- Soft edge and end stop on the rear opening of a knee frame: when the wearer kneels, the thigh socket lands here.
- Datum: knee axis, y forward, z up.
- Seen from the side, the frame's edge runs through (-8, -23), (-12, -46), (-37, -87) and (-52, -104), with the middle corners rounded to 60 and 30 mm.
- The frame is about 57 mm wide, and its rear face is at y = -43. Its wall is 2 mm thick behind and thicker at the sides.
- The socket must stop at least 3 mm off the metal edge at the lower part. Higher up it doesn't touch, and the knee's moving head needs the room above z = -30.
- Load: half the wearer's weight, 600 N, acts at the hip, about 165 mm behind the knee axis when kneeling on a floor. The guard's lever about that axis is only about 90 mm, so it takes 600 x 165 / 90 = 1,100 N, perhaps on only 30 mm of edge.
- Rain, sweat, clothing. 4,000 per year.

Kneeling brings a hard socket down on a thin metal edge, so the stop has to be tough and slightly soft. Hard TPU, 60 Shore D, does both, and moulding follows the curved edge. The mould parts along the face that lies on the frame.

The bead is 3.8 mm thick along the lower edge, which keeps the 3 mm with some give. It thins toward the cheeks, where nothing lands, and ends at z = -32. It is 4 mm wide, twice the rear wall. On 30 mm of edge, 1,100 N gives 1,100 / (30 x 4) = 9 MPa under the socket, and about twice that, 18 MPa, on the 2 mm wall. At the mean of the two this TPU gives roughly 15%, or 0.6 mm, which leaves 3.2 mm.

Glue alone would have to hold it against sideways rubbing. Round the back a lip reaches 3 mm down inside the wall, with 0.15 mm of play. It locates the guard for bonding and takes an outward push. The outer face is flush with the frame, so clothing doesn't catch.

CAD program (build123d, mm):

```python
"""Rim guard. In kneeling the socket lands on it. Here z counts from the ground: the knee axis is at y = 0, z = 430."""

import math
from functools import cache
from build123d import *

FRAME_ROWS = [(207, -21.8, 21.8, -21, 22, 0, 0), (215, -22.5, 22.5, -22.5, 22.5, 0, 0), (232, -23.6, 23.6, -27, 24, 0.02, 0), (266, -25.8, 25.8, -36, 26.5, 0.07, 0),
              (295, -27.2, 27.2, -40, 28, 0.1, 0), (320, -27.7, 27.7, -42, 29.3, 0.11, 0), (344, -28, 28, -42.5, 31.3, 0.11, 0), (366, -28.3, 28.3, -43, 34.5, 0.11, 0),
              (385, -28.5, 28.5, -43.4, 39.5, 0.11, 0), (404, -28.8, 28.8, -43.8, 43.5, 0.11, 0), (425, -29, 29, -44.2, 44.7, 0.11, 0), (452, -29.4, 29.4, -44.7, 45.1, 0.11, 0)]
FRAME_WALL = 2
OPENING = [(-8, 407, 30), (-12, 384, 60), (-37, 343, 30), (-52, 326)]  # y, z along the rear opening's edge
GUARD_THICK, GUARD_WIDTH, GUARD_TOP = 3.8, 4, 398  # the bead on that edge is the flexion stop
GUARD_LIP, GUARD_LIP_Y = 3, -24  # locates it inside the wall


def rounded(points, closed=True):
    """A wire through corners (x, y) or (x, y, radius)."""
    spots, runs = [Vector(*p[:2]) for p in points], []
    for k, (p, at) in enumerate(zip(points, spots)):
        if len(p) < 3 or not p[2]:
            runs.append((at,))
            continue
        a, b = (spots[k - 1] - at).normalized(), (spots[(k + 1) % len(spots)] - at).normalized()
        half = math.radians(a.get_angle(b)) / 2
        runs.append((at + a * (p[2] / math.tan(half)), at + (a + b).normalized() * (p[2] / math.sin(half) - p[2]), at + b * (p[2] / math.tan(half))))
    edges = []
    for k, run in enumerate(runs):
        if len(run) == 3:
            edges.append(Edge.make_three_point_arc(*run))
        onward = runs[(k + 1) % len(runs)][0]
        if (closed or k < len(runs) - 1) and (onward - run[-1]).length > 1e-6:
            edges.append(Edge.make_line(run[-1], onward))
    return Wire(edges)


def prism(points, plane, reach=200):
    """A rounded outline, extruded to both sides of its plane."""
    return Solid.extrude(plane.offset(-reach) * Face(rounded(points)), plane.z_dir * 2 * reach)


def even(rows, count):
    """Rows at even steps, on curves through the given ones that never overshoot."""
    steps = [math.hypot(b[0] - a[0], max(abs(v - u) for u, v in zip(a[1:5], b[1:5]))) ** 0.75 for a, b in zip(rows, rows[1:])]
    rates = [[(v - u) / h for u, v in zip(a, b)] for a, b, h in zip(rows, rows[1:], steps)]
    slopes = [rates[0], *([2 * p * q / (p + q) if p * q > 0 else 0 for p, q in zip(a, b)] for a, b in zip(rates, rates[1:])), rates[-1]]
    out = []
    for i in range(count):
        s, k = i * sum(steps) / (count - 1), 0
        while k < len(steps) - 1 and s > steps[k]:
            s, k = s - steps[k], k + 1
        t, h = s / steps[k], steps[k]
        out.append([(1 + 2 * t) * (1 - t) ** 2 * a + t * (1 - t) ** 2 * h * p + t * t * (3 - 2 * t) * b + t * t * (t - 1) * h * q
                    for a, b, p, q in zip(rows[k], rows[k + 1], slopes[k], slopes[k + 1])])
    return out


def net(rows, count=30, around=24):
    """Rings of points on a sculpted body, from its bottom up."""
    rings = []
    for z, x0, x1, y0, y1, full, narrow in even(rows, count):
        rings.append([])
        for k in range(around):
            turn = 2 * math.pi * k / around - math.pi / 2
            r = 1 + full * math.sin(2 * turn) ** 2
            u, v = r * math.cos(turn), r * math.sin(turn)
            u *= 1 - narrow * (1 - math.tanh(4 * v - 0.4)) / 2
            rings[-1].append(Vector((x0 + x1 + u * (x1 - x0)) / 2, (y0 + y1 + v * (y1 - y0)) / 2, z))
    return rings


def inset(rings, depth, floor="mitred"):
    """The rings moved inward, square to the surface. The lowest ring is an "open" end, or the edge of a floor that is "raised" or "mitred" into the wall."""
    moved, down = [], Vector(0, 0, -1)
    for i, ring in enumerate(rings):
        moved.append([])
        for k, p in enumerate(ring):
            rise = rings[i + 1][k] - rings[max(i - 1, 0)][k] if (floor == "open") <= i < len(rings) - 1 else -down
            outward = (ring[(k + 1) % len(ring)] - ring[k - 1]).cross(rise).normalized()
            if i == 0:
                outward = {"open": outward, "raised": down, "mitred": (outward + down) / (1 - outward.Z)}[floor]
            moved[-1].append(p - outward * depth)
    return moved


def skin(rings, depth=0, floor="mitred"):
    """The smooth solid through the rings, or the one that lies depth inside it."""
    return Solid.make_loft([Wire([Edge.make_spline(ring, periodic=True, parameters=list(range(len(ring) + 1)))]) for ring in inset(rings, depth, floor)])


@cache
def frame_body(depth=0):
    return skin(net(FRAME_ROWS, 24), depth, "open")


def under_rim(lift=0):
    """All that lies under the rear opening's edge, or under a line that runs lift over its lower part and fades toward the cheeks."""
    normal = (Vector(OPENING[1][:2]) - Vector(OPENING[2][:2])).normalized().rotate(Axis.Z, 90)
    edge = [(y + normal.X * lift * share, z + normal.Y * lift * share, *r) for (y, z, *r), share in zip(OPENING, (0.3, 0.5, 1, 1))]
    return prism([edge[0][:2], *edge[1:], (-70, edge[-1][1]), (-70, 300), (20, 300), (20, edge[0][1])], Plane.YZ, 60)


def rear_view(y):
    """Sketches on it are in x and z, and are extruded backward."""
    return Plane.XZ.offset(-y)


with BuildPart() as lip:
    add(under_rim() - under_rim(-GUARD_LIP))
    split(bisect_by=rear_view(GUARD_LIP_Y))
    add(frame_body(FRAME_WALL + 0.15), mode=Mode.INTERSECT)
with BuildPart() as part:
    add(under_rim(GUARD_THICK) - under_rim())
    split(bisect_by=Plane.XY.offset(GUARD_TOP), keep=Keep.BOTTOM)
    add(frame_body(), mode=Mode.INTERSECT)
    add(lip.part)
    add(frame_body(GUARD_WIDTH), mode=Mode.SUBTRACT)

result = part.part
```
